- Closes the outer end of a front wheel's housing on a classroom robot, and carries a sensor that watches the floor beyond the wheel.
- Datum: the housing's axis, with z = 0 on its flat outer face, z outward and y up. The floor is at y = −71.5.
- Three M3 × 8 screws come from inside through the 3 mm housing wall, at (−40, −10), (40, −10) and (0, 48).
- A coloured ring on the housing offers a seat at z = 6, radius 70.6 to 75.4, with a lip of 70 mm radius that rises to z = 8.
- Sensor: 14 mm barrel, 6.35 mm long, with an 18 mm flange behind it, at y = −37.5, z = 17. It looks down, tilted 35° outward.
- Nothing may hang below y = −47.5 or stand out past z = 45.
- It meets chair legs and door frames. 200 a year, white.

A shallow dome suits a part that brushes past furniture, since furniture slides off it. It starts at 75 mm radius on the ring's seat and rises to z = 40, with a 3 mm wall. The ring's lip stands inside the rim and backs the joint.

At 200 a year I print it in tough resin and paint it. Printing also allows the inner features without slides: three 10 mm bosses grow from the dome down to z = 0 and stand directly on the housing wall. They take bonded M3 brass inserts, so no screw shows outside.

The sensor sits in a bar 20 mm wide and 6.35 mm thick that runs from wall to wall, square to its line of sight. The dome is cut off flat at y = −47.5, and the sensor looks out through that opening. Resistance to hard knocks is to be tested.

The model, in build123d:

```python
"""Wheel cap. The housing's outer face, z = 0 in the brief, lies at z = 275 here; x and y are the same."""

from functools import cache
from build123d import *

FAR = 700  # reach of cutting bodies
WALL = 3
BOND = 0.1
INSERTS, INSERT_RUN_OUT, BOSS_D = {3: (4.5, 6), 4: (5.5, 8)}, 1.5, 10
WHEEL_CAP = ((75, 281), (65, 299), (37, 311), (0, 315))
FENDER = ((104, 150), (84, 220), (76, 275))
SKIRT_Z = 24
WHEEL_D = 127
FENDER_LIFT = 8
BASE_T = 6.35
STAIR_D = 14
STAIR_AT, STAIR_Z, STAIR_TILT = 292, 34, 35
CAP_STUDS = [(-40, -10), (40, -10), (0, 48)]


def rounded(corners):
    """A face through corners (u, v, radius)."""
    face = Face(Wire.make_polygon([c[:2] for c in corners]))
    for u, v, radius in corners:
        if radius:
            face = face.fillet_2d(radius, [face.vertices().sort_by_distance((u, v, 0))[0]])
    return face if face.normal_at().Z > 0 else -face


def symmetric(half):
    return rounded([*half, *((-u, v, r) for u, v, r in reversed(half))])


def oblong(width, height, radius, u=0, v=0):
    return Pos(u, v) * symmetric(((width / 2, -height / 2, radius), (width / 2, height / 2, radius)))


def along_z(face, z0, z1):
    return Solid.extrude(Plane.XY.offset(z0) * face, (0, 0, z1 - z0))


def block(x0=-FAR, x1=FAR, y0=-FAR, y1=FAR, z0=-FAR, z1=2 * FAR):
    return Solid.make_box(x1 - x0, y1 - y0, z1 - z0, Plane((x0, y0, z0)))


def rod(d, at, way, length=FAR / 2):
    return Solid.make_cylinder(d / 2, length, Plane(at, z_dir=way))


def insert_hole(size, at, way, run_out=INSERT_RUN_OUT):
    outside, length = INSERTS[size]
    return rod(outside + BOND, at, way, length + run_out)


Y = Vector(0, 1, 0)
Z = Vector(0, 0, 1)


@cache
def dome(profile, inset=0):
    """A smooth body of revolution about z; a profile that ends on the axis closes there without a point."""
    closed = profile[-1][0] == 0
    points = [Vector(r, 0, z) for r, z in profile] + [Vector(-r, 0, z) for r, z in profile[-2::-1] if closed]
    whole = Edge.make_spline(points)
    line = Edge.make_spline([whole @ (k / 16) + (whole % (k / 16)).cross(Y) * inset for k in range(17)])
    line = line.trim(0, 0.5) if closed else line
    first, last = line @ 0, line @ 1
    back = [*([] if closed else [last]), Z * last.Z, Z * (first.Z - inset), *([first - Z * inset] if inset else []), first]
    outline = Wire([line, *Wire.make_polygon(back, close=False).edges()])
    return Solid.revolve(Face(outline), 360, Axis.Z).rotate(Axis.Z, 180)


def cut(*bodies):
    """Takes bodies away from the part being built."""
    add(list(bodies), mode=Mode.SUBTRACT, clean=False)


def keep(body):
    """Keeps what the part being built shares with body."""
    add(body, mode=Mode.INTERSECT, clean=False)


STAIR_LOOK = Pos(0, STAIR_Z - WHEEL_D / 2, STAIR_AT) * Rot(-90 - STAIR_TILT, 0, 0)


def add_stair_bridge(frame, body):
    """A bar from wall to wall that holds a floor sensor beyond a wheel."""
    add(frame * STAIR_LOOK * along_z(oblong(200, STAIR_D + 6, 0), -BASE_T, 0) & body)
    cut(frame * STAIR_LOOK * rod(STAIR_D + 2 * BOND, (0, 0, 0), -Z, BASE_T))


def skirt():
    """What lies above the flat cut at y = -47.5, measured from the housing's axis."""
    return block(y0=SKIRT_Z - WHEEL_D / 2 - FENDER_LIFT)


wall = FENDER[-1][1]
with BuildPart() as cap:
    add(dome(WHEEL_CAP) - dome(WHEEL_CAP, WALL))
    add([rod(BOSS_D, (x, y, wall), Z, 12) + (rod(BOSS_D, (x, y, wall + 10), Z) & dome(WHEEL_CAP, WALL / 2)) for x, y in CAP_STUDS])
    cut(*(insert_hole(3, (x, y, wall), Z) for x, y in CAP_STUDS))
    add_stair_bridge(Pos(0, -FENDER_LIFT), dome(WHEEL_CAP, WALL / 2))
    keep(skirt())

result = cap.part
```
